Compressed air opens a glue needle by pushing it down; a spring brings it back. We need the piston between them, 400 a year.

Heights are from the cylinder's floor, with the needle shut. The cylinder's bore is 12. A spring of 11 outside and 1 mm wire stands on the floor. It is 15.5 long when shut, and pushes with 14 N then and 21 N when open. The needle comes up through a 4.3 hole in the floor. It ends in a shoulder at 5 and an M3 thread 6 long, which your part takes. A 9 x 1.5 O-ring seals the bore. From above, the 4 mm tip of a stop screw limits the way up at 20.5, adjustable by 1 either way.

When open, the needle must stand exactly 5 lower than these heights, and the piston sets that. Air is at 0.4 MPa, 0.7 at most, without oil.

At 0.4 MPa the 12 mm bore gives 45 N, which leaves 24 N after the spring for friction and glue.

The piston is turned from brass C360, which slides well in a dry bore and cuts fast. Hub, groove and thread come from one chucking, so the needle stands true to the seal.

- The head is 11.8 mm across and 5 long. Its groove is 2 wide with a 9.5 mm root, which squeezes the ring from 1.5 to 1.25 mm.
- Below it a 7 mm hub reaches down inside the spring, whose bore is 9, and keeps it upright.
- The hub ends 5 mm above the floor. It lands there when the needle is open, so metal ends the stroke and not the spring.
- The M3 thread enters from the hub's end. Two flats, 6 mm across, hold the piston while the needle is screwed in.

The part in CadQuery (millimetres):

```python
"""Piston. Its hub guides the spring, and ends the opening stroke on the cylinder's floor.
Drawn with the needle shut and z up; the cylinder's floor is at z = 47.5, not at 0."""

import cadquery as cq

PITCH = {3: 0.5}
TAP_DRILL = {3: 2.5}
PISTON_D = 12
PISTON_Z = (63, 68)
HUB_D = 7
HUB_FLATS = (6, 4)
CYLINDER_FLOOR = 47.5
NEEDLE_STROKE = 5
NEEDLE_THREAD = 6
HUB_Z = CYLINDER_FLOOR + NEEDLE_STROKE


def about(middle, pitch):
    return (middle - pitch / 2, middle + pitch / 2)


def turned(profile, z=0):
    """Revolves a profile of (diameter, length) about the z axis, from height z."""
    points = [(d / 2, length) for d, length in profile]
    return cq.Workplane("XZ", origin=(0, 0, z)).polyline(points).close().revolve(360, (0, 0), (0, 1))


def tapped(d, depth, z):
    """Blind thread; the tap drill goes two pitches deeper."""
    core, end = TAP_DRILL[d], depth + 2 * PITCH[d]
    return turned([(0, 0), (d, 0), (d, depth), (core, depth), (core, end), (0, end + 0.3 * core)], z)


def spanner_flats(across, length, z):
    return (
        cq.Workplane("XY", origin=(0, 0, z))
        .rarray(1, 1.5 * across, 1, 2)
        .rect(2 * across, across / 2)
        .extrude(length)
    )


(a, b), d = PISTON_Z, PISTON_D - 0.2
low, high = about((a + b) / 2, 2)
result = (
    turned([(0, HUB_Z), (HUB_D, HUB_Z), (HUB_D, a), (d - 0.6, a), (d, a + 0.3), (d, low), (9.5, low), (9.5, high), (d, high), (d, b - 0.3), (d - 0.6, b), (0, b)])
    .cut(tapped(3, NEEDLE_THREAD + 1, HUB_Z))
    .cut(spanner_flats(*HUB_FLATS, HUB_Z))
)
```
